A spindle shaft carries two pairs of bearings, and one nut clamps all their inner rings. This part passes the clamping force from the rear pair to the front pair.

Measured from the front pair's rear face, the rear pair starts at 132 mm. The inner rings' faces reach from 62.2 to 71.4 mm in diameter. The shaft is 60 mm, within 0.004 mm, over the first and last 10 mm, and 59 mm between. The fixed housing bore around it is 86 mm. It turns at 6,000 rpm in clean, greasy air. On top of the clamping force it takes up to 16 kN when a tool is released. Yearly need: 600.

A tube does this: 60.02 mm bore, 69 mm outside, 132 mm long. The outside lies within the inner rings' faces and stays 8.5 mm from the housing. The bore slides on the shaft's two 60 mm lands, which centre it at both ends and so keep it in balance.

After the 0.5 mm chamfers each end touches its ring between 62.2 and 68 mm, on about 593 mm², so the 16 kN adds 27 MPa. That is low enough for 42CrMo4 without hardening, which would risk bending a long thin tube.

It is turned from tube and its ends are ground parallel. The length itself is not critical to preload, since it stands between two pairs and not within one. Out-of-parallel ends would bend the shaft, so they get the care.

The part in build123d (millimetres):

```python
"""Long spacer."""

import math
from build123d import *

EDGE = 0.5
JOURNAL_D = 60
BEARING_W = 18
SPACER_L = 20
INNER_SPACER_D = 69
PAIR_L = 2 * BEARING_W + SPACER_L
RING_L = 10
FLANGE_D = 165
HOUSING_END_Z = 296
SHOULDER_Z = 32
FRONT_PAIR_Z = SHOULDER_Z + RING_L
REAR_PAIR_Z = HOUSING_END_Z - RING_L - PAIR_L
LONG_SPACER_Z = FRONT_PAIR_Z + PAIR_L
LONG_SPACER_L = REAR_PAIR_Z - LONG_SPACER_Z


def plain(d, start, end, edge=EDGE):
    return [(d, start, edge), (d, end, edge)]


def chamfered(points):
    """A closed contour with its chamfers cut."""
    result = []
    for k, (d, z, *edge) in enumerate(points):
        for d1, z1, *_ in (points[k - 1], points[(k + 1) % len(points)]) if edge else ():
            share = edge[0] / math.hypot((d1 - d) / 2, z1 - z)
            result.append((d + (d1 - d) * share, z + (z1 - z) * share))
        if not edge:
            result.append((d, z))
    return result


def half_section(outside, inside, grooves=(), recesses=()):
    """The sketch that a turned piece is revolved from; grooves open outward, recesses inward."""
    with BuildSketch(Plane.XZ) as sketch:
        Polygon(*[(d / 2, z) for d, z in chamfered(inside[::-1] + outside)], align=None)
        for rim, cuts in ((FLANGE_D, grooves), (0, recesses)):
            for d, start, end in cuts:
                with Locations(((d + rim) / 4, (start + end) / 2)):
                    Rectangle(abs(rim - d) / 2, end - start, mode=Mode.SUBTRACT)
    return sketch.sketch


SLIP_BORE = JOURNAL_D + 0.02
LONG_SPACER = plain(INNER_SPACER_D, 0, LONG_SPACER_L), plain(SLIP_BORE, 0, LONG_SPACER_L)

with BuildPart() as spacer:
    revolve(half_section(*LONG_SPACER), Axis.Z)

result = spacer.part
```
